On top of a toy robot's head, a child loads foam discs, 36 mm across and 5 mm thick, and wants to see how many are left. This part holds at least six in a stack over the track along which they are pushed out, and roofs that track. The datum is the track's surface and the stack's axis. Posts 5.8 mm high carry the part, with 2.2 mm screws at ±24, 48 ahead and 19 behind. A loose 2 mm pin, 23 right and 22 ahead, ends at 7.2 high and must not rise. The part has to clear a 20 mm motor, 33.75 right and 9 ahead, and a 6 mm hub, 29 left and 22 ahead, up to 7.4 high. Above, it passes through a 41.2 mm hole at about 33 high and a 40.4 mm one from 47.5 high. A lid closes on it at 56.3 and reaches 1.2 mm inside. 60,000 are made a year.

Seeing the stack asks for a clear, tough plastic, so this is moulded in tinted polycarbonate. Tube and track roof are one piece, which leaves no joint for a disc to catch on.

The roof is a 1.6 mm plate that leaves 0.8 mm above a moving disc. It is notched round the motor and the hub, and a small closed cap over the loose pin shuts it in.

The tube's bore is 37.9 mm at the foot and 36.8 mm at the top. The mould's core leaves downward, and the taper helps the discs too, as they gain room while they fall. The outside narrows from 41 to 40 mm with the same slope, which keeps the wall just under 1.6 mm and clears both holes above.

Under the lid there is 56.3 − 1.2 = 55.1 mm of height, enough for eleven discs.

The model, in OpenSCAD:

```openscad
// Canister. Heights count from the ground under the robot: the track's surface is at z = 241.5,
// the stack's axis at x = 0, y = 15. Ahead is -y, right is -x.

$fn = 192;

DRAFT = 1.0;
BOSS_DRAFT = 0.6;
SMALL_CLEAR_D = 2.4;
CANISTER_Y = 15;
AXLE_D = 2;
COVER_Z = [247.3, 248.9];
DECK_SCREWS = [[24, -33], [-24, -33], [24, 34], [-24, 34]];
DISC_D = 36;
NIP_Y = -7;
SQUEEZE = 2;
IDLER_D = 12;
IDLER_AT = [-(DISC_D - SQUEEZE + IDLER_D) / 2, NIP_Y];
CANISTER_D = 41;
CANISTER_BORE = 37.9;
CANISTER_TOP_Z = 297.8;
CORNER_STEPS = 16;

function xy(c) = [c[0], c[1]];
function unit(v) = v / norm(v);
function left(v) = [-v[1], v[0]];

// The points of one rounded corner p between the directions a and b, moved inward.
function corner(p, r, a, b, by) =
    let (
        turn = atan2(cross(a, b), a * b),
        reach = sign(turn) * r,
        centre = p + left(a + b) * reach / (1 + a * b),
        start = atan2(a[1], a[0])
    )
    [for (k = [0 : CORNER_STEPS])
        let (t = start + turn * k / CORNER_STEPS)
        centre + (by - reach) * [-sin(t), cos(t)]];

// A counterclockwise outline of corners [x, y, radius] with every edge moved inward.
function outline(corners, by = 0) =
    let (n = len(corners))
    [for (i = [0 : n - 1])
        let (
            p = xy(corners[i]),
            a = unit(p - xy(corners[(i + n - 1) % n])),
            b = unit(xy(corners[(i + 1) % n]) - p)
        )
        each corner(p, corners[i][2], a, b, by)];

// An outline drawn from lo up to hi, narrowing by the draft.
module slab(corners, lo, hi, draft = DRAFT) {
    base = outline(corners);
    top = outline(corners, (hi - lo) * tan(draft));
    n = len(base);
    polyhedron(
        points = [
            for (p = base) [p[0], p[1], lo],
            for (p = top) [p[0], p[1], hi]
        ],
        faces = [
            [for (i = [0 : n - 1]) i],
            [for (i = [n - 1 : -1 : 0]) n + i],
            for (i = [0 : n - 1])
                let (j = (i + 1) % n)
                each [[i, n + i, n + j], [i, n + j, j]]
        ]
    );
}

// A round of diameter d at lo that narrows toward hi by the draft.
module rod(at, lo, hi, d, draft = 0) {
    translate([at[0], at[1], lo])
        cylinder(h = hi - lo, r1 = d / 2, r2 = d / 2 - (hi - lo) * tan(draft));
}

FEED_NOTCH = [[-28, 16, 1], [-22.9, 15, 1], [-22.9, -3.2, 1], [-28, -4, 1]]; // clears the feed motor
ROTOR_NOTCH = [[27.6, NIP_Y - 6, 1], [25.2, NIP_Y - 3, 1], [25.2, NIP_Y + 3, 1], [27.6, NIP_Y + 6, 1]]; // clears the rotor's hub
COVER = [
    [-28, -37, 3], [-20, -50, 3], [20, -50, 3], [27.6, -37, 3],
    each ROTOR_NOTCH,
    [27.6, 38, 3], [-28, 38, 3],
    each FEED_NOTCH
];

z0 = COVER_Z[0];
z1 = COVER_Z[1];

module canister() {
    difference() {
        union() {
            slab(COVER, z0, z1);
            rod([0, CANISTER_Y], z0 + 1, CANISTER_TOP_Z, CANISTER_D, draft = BOSS_DRAFT);
            rod(IDLER_AT, z0 + 1, z1 + 1.2, 4.4, draft = 3); // shuts the idler's pin in
        }
        rod([0, CANISTER_Y], z0 - 1, CANISTER_TOP_Z + 1, CANISTER_BORE, draft = BOSS_DRAFT);
        rod(IDLER_AT, z0 - 1, z1, AXLE_D + 0.05);
        for (at = DECK_SCREWS)
            rod(at, z0 - 1, z1 + 1, SMALL_CLEAR_D);
    }
}

canister();
```
